Between a small servo motor and a strain-wave gear set sits the part described here. It centres one on the other and holds the motor.

From the motor's mounting face:
- Motor: 50 mm pilot, 3 mm high; four M4 screws on a 70 mm circle. It weighs 1.7 kg and gives up to 2 N·m.
- Gear set's fixed ring: 70 mm outside, 7.5 mm wide, with twelve M3 holes on a 62 mm circle. Its near face lies 10 mm away.
- The gear set's turning hub is 21 mm in diameter and comes 4.7 mm back from that face.
- Its flexible cup, 50.8 mm outside, turns within the ring, and its rim ends level with that face.
- Beyond the ring, a steel housing takes the M3 screws and encloses 3.5 mm of the ring's width.

The assembled unit goes in through an 81 mm opening. The gear set needs good centring to run evenly. Volume: 400 a year.

Centring decides how this ring is made. Motor pilot and gear ring each get a bore, 50 and 70 mm, and both are turned in one chucking, so they share an axis without any adjustment. No step is narrower than the motor's bore, so a tool reaches every bore from the gear ring's side. The motor's face, the M3 counterbores and the M4 threads are cut from the other side.

The 10 mm between motor and gear ring holds the 3 mm pilot and the 4.7 mm hub, with 2.3 mm between them. Over the last 1.5 mm before the ring the bore widens to 54 mm, so that the cup's rim turns free. The flange's own rim goes 3.5 mm over the gear ring. With the housing's 3.5 mm that covers 7 of its 7.5 mm, so flange and housing never touch and the screws clamp the ring itself.

The twelve M3 heads are sunk 4 mm, below the motor's face. The four M4 threads lie between them, with about 4 mm of metal to the nearest. The outside is 77 mm, which passes the opening. 6061 from hollow bar is light and strong enough for 2 N·m, and wastes little.

CAD program (CadQuery, mm):

```python
"""Motor flange. The motor's mounting face lies at z = 52.2, and the gear set toward +z."""

import math
import cadquery as cq

LEAD = 0.5  # lead-in chamfer
GEARHEAD_D = 77
MOTOR_PILOT = 50
MOTOR_PCD = 70
SPLINE_D = 70
SPLINE_PCD = 62
SPLINE_RIM = 3.5  # so deep the circular spline lies in the housing, and in the motor flange
SPLINE_BACK = 62.2
ROLL_MOTOR_Z = SPLINE_BACK - 10
RIM_Z = SPLINE_BACK + SPLINE_RIM

outside = [
    (GEARHEAD_D / 2, ROLL_MOTOR_Z),
    (GEARHEAD_D / 2, RIM_Z - LEAD),
    (GEARHEAD_D / 2 - LEAD, RIM_Z),
]
bore = [
    (MOTOR_PILOT / 2, ROLL_MOTOR_Z),
    (MOTOR_PILOT / 2, SPLINE_BACK - 1.5),
    (27, SPLINE_BACK - 1.5),
    (27, SPLINE_BACK),
    (SPLINE_D / 2, SPLINE_BACK),
    (SPLINE_D / 2, RIM_Z - LEAD),
    (SPLINE_D / 2 + LEAD, RIM_Z),
]
piece = (
    cq.Workplane("XZ")
    .polyline(outside + bore[::-1])
    .close()
    .revolve(360, (0, 0, 0), (0, 1, 0))
)

# spline screws, M3, counterbored from the motor's side
piece = (
    piece.faces("<Z")
    .workplane(origin=(0, 0, ROLL_MOTOR_Z))
    .polarArray(SPLINE_PCD / 2, 0, 360, 12)
    .cboreHole(3.4, 6.5, 4)
)

# motor screws, M4, tapped
d, core, depth, pitch = 4, 3.3, 7.2, 0.7
end = ROLL_MOTOR_Z + depth
floor = end + 2 * pitch
tapped = (
    cq.Workplane("XZ")
    .polyline([
        (0, ROLL_MOTOR_Z),
        (d / 2, ROLL_MOTOR_Z),
        (d / 2, end),
        (core / 2, end),
        (core / 2, floor),
        (0, floor + core / 2 * math.tan(math.radians(20))),
    ])
    .close()
    .revolve(360, (0, 0, 0), (0, 1, 0))
    .val()
)
motor_screws = (
    cq.Workplane("XY")
    .polarArray(MOTOR_PCD / 2, 45, 360, 4)
    .eachpoint(lambda loc: tapped.moved(loc))
)

result = piece.cut(motor_screws)
```
